A child joins two 7.5 mm thick pieces of a construction toy with this part, by hand and again and again, and 1,000,000 are needed a year. Both pieces have 8.6 mm holes with 10 mm counterbores, 2 mm deep, on each face; in some places the first piece must turn on the part at 55 rpm under up to 6 N, with 0.2 mm between the pieces, while the second always stays fast. The first piece has to stay on while the child offers up the second, and pushing in or pulling out should take no more than 35 N.

If the first piece is loose on the shank and the second is gripped, one part serves as pivot and as fastener. The neck is 8.45 mm, 0.15 under the hole. The last 4 mm or so swell to 8.68 mm and grip, and barbs of 9.2 mm open in the far counterbore. A low bead of 8.85 mm sits in the first piece's counterbore and holds it meanwhile.

The shank must spring many times, so I choose PA6 and slit it 3.2 mm wide right up to the head, with a 4.8 mm bore. I estimate 10 to 20 N in and out, depending on moisture. The barbs' backs slope so that it does come out.

As a pivot, 6 N on 8.45 x 3.5 mm of hole is 0.2 MPa. The head has two hexagon flanges, 12.6 mm across flats, with a waist between them for the fingers. The mould halves form the slit and barbs, and one side core forms the bore.

The part in FreeCAD (millimetres):

```python
"""Pin. The same pin is a pivot where one joins two pieces, and a fastener where two do."""

import math
import FreeCAD as App
import Part
from FreeCAD import Vector

PITCH = 15
THICK = PITCH / 2               # plates, beams, wheels and pin heads
BORE = 8.6
CORE_DRAFT = 0.6
NECK = BORE - 0.15              # the shank is free in a hole where it is too stiff to spring
PEG, GRIP_AT = BORE + 0.08, 3.3                 # its springing end grips from so deep in the last plate
PIN_BORE, PIN_SLIT = 4.8, 3.2
BEAD, BEAD_LONG = 8.85, 2.4
BARB, BARB_WIDE, BARB_LONG = 9.2, 5, 1.7
BARB_BACK = 0.25                # the barbs' backs slope over this length, so that a hand can pull the model apart
HEAD_FLATS, WAIST_FLATS, FLANGE = 12.6, 9, 1.3
PIN_REACH = 2 * THICK


def hexagon(flats, high, corner=0):
    """A hexagonal prism on z = 0, with corners on x."""
    radius = flats / math.sqrt(3)
    points = [Vector(radius * math.cos(math.radians(a)), radius * math.sin(math.radians(a)), 0) for a in range(0, 360, 60)]
    prism = Part.Face(Part.makePolygon(points + points[:1])).extrude(Vector(0, 0, high))
    if corner:
        upright = [e for e in prism.Edges if e.BoundBox.ZLength > high / 2]
        prism = prism.makeFillet(corner, upright)
    return prism


def turned(*points):
    """A solid of revolution about z, from (radius, height) points."""
    outline = [Vector(0, r, z) for r, z in points]
    face = Part.Face(Part.makePolygon(outline + outline[:1]))
    return face.revolve(Vector(0, 0, 0), Vector(0, 0, 1), 360)


def centred_box(x, y, z):
    return Part.makeBox(x, y, z, Vector(-x / 2, -y / 2, -z / 2))


def slope(long, degrees=CORE_DRAFT):
    return long * math.tan(math.radians(degrees))


def core_pin(diameter, long):
    """A bore along +z that narrows from this diameter."""
    return Part.makeCone(diameter / 2, diameter / 2 - slope(long), long)


def barb_ring(reach, back, wide):
    """Two barbs on x, which spring out in the counterbore of a plate whose far face is at this height."""
    catch, tip = reach - BARB_LONG, reach - 0.1
    barbs = turned((0, catch), (PEG / 2, catch), (BARB / 2, catch + back), (BARB / 2, catch + back + 0.15), (4.1, tip - 0.1), (0, tip))
    return barbs.common(centred_box(PITCH, wide, 3 * reach))


def stem(reach):
    """A round shank along +z, which swells to its grip in the last plate."""
    grip, tip = reach - THICK + GRIP_AT, reach - 0.1
    return turned((0, -0.2), (NECK / 2, -0.2), (NECK / 2, grip - 0.6), (PEG / 2, grip), (PEG / 2, tip - 0.6), (3.8, tip - 0.15), (0, tip - 0.05))


def prongs(reach, slit, back, first=0):
    """A slit shank of PA6. It snaps into the last plate; a piece before that, so thick, can turn on its neck, behind a bead."""
    tip, root, foot = reach - 0.1, max(first - THICK, 0) + 0.2, first - BARB_LONG
    shank = stem(reach)
    if first:
        bead = turned((0, foot), (NECK / 2, foot), (BEAD / 2, foot + BEAD_LONG / 3), (BEAD / 2, foot + BEAD_LONG / 2), (NECK / 2, foot + BEAD_LONG), (0, foot + BEAD_LONG))
        shank = shank.fuse(bead.common(centred_box(PITCH, BARB_WIDE, 3 * reach)))
    shank = shank.fuse(barb_ring(reach, back, BARB_WIDE))
    gap = centred_box(slit, 2 * PITCH, 2 * (tip - root))
    gap = gap.makeFillet(1, [e for e in gap.Edges if e.BoundBox.YLength > PITCH])
    return shank.cut(gap.translated(Vector(0, 0, tip))).removeSplitter()


def spool(high=THICK):
    """A pin's head, standing on z = 0: two hexagon flanges, and a waist for the fingers."""
    flange = hexagon(HEAD_FLATS, FLANGE, 0.8)
    flanges = [flange.translated(Vector(0, 0, z)) for z in (0, high - FLANGE)]
    return hexagon(WAIST_FLATS, high).multiFuse(flanges).removeSplitter()


def pin_bore(top, reach, diameter=PIN_BORE):
    bore = core_pin(diameter, top + reach)
    return bore.rotated(Vector(0, 0, 0), Vector(1, 0, 0), 180).translated(Vector(0, 0, top))


reach = PIN_REACH
first = THICK

shank = prongs(reach, PIN_SLIT, BARB_BACK, first).rotated(Vector(0, 0, 0), Vector(1, 0, 0), 180)
whole = spool().fuse(shank).removeSplitter()
whole = whole.cut(pin_bore(THICK, reach)).removeSplitter()

result = whole
Part.show(result)
```
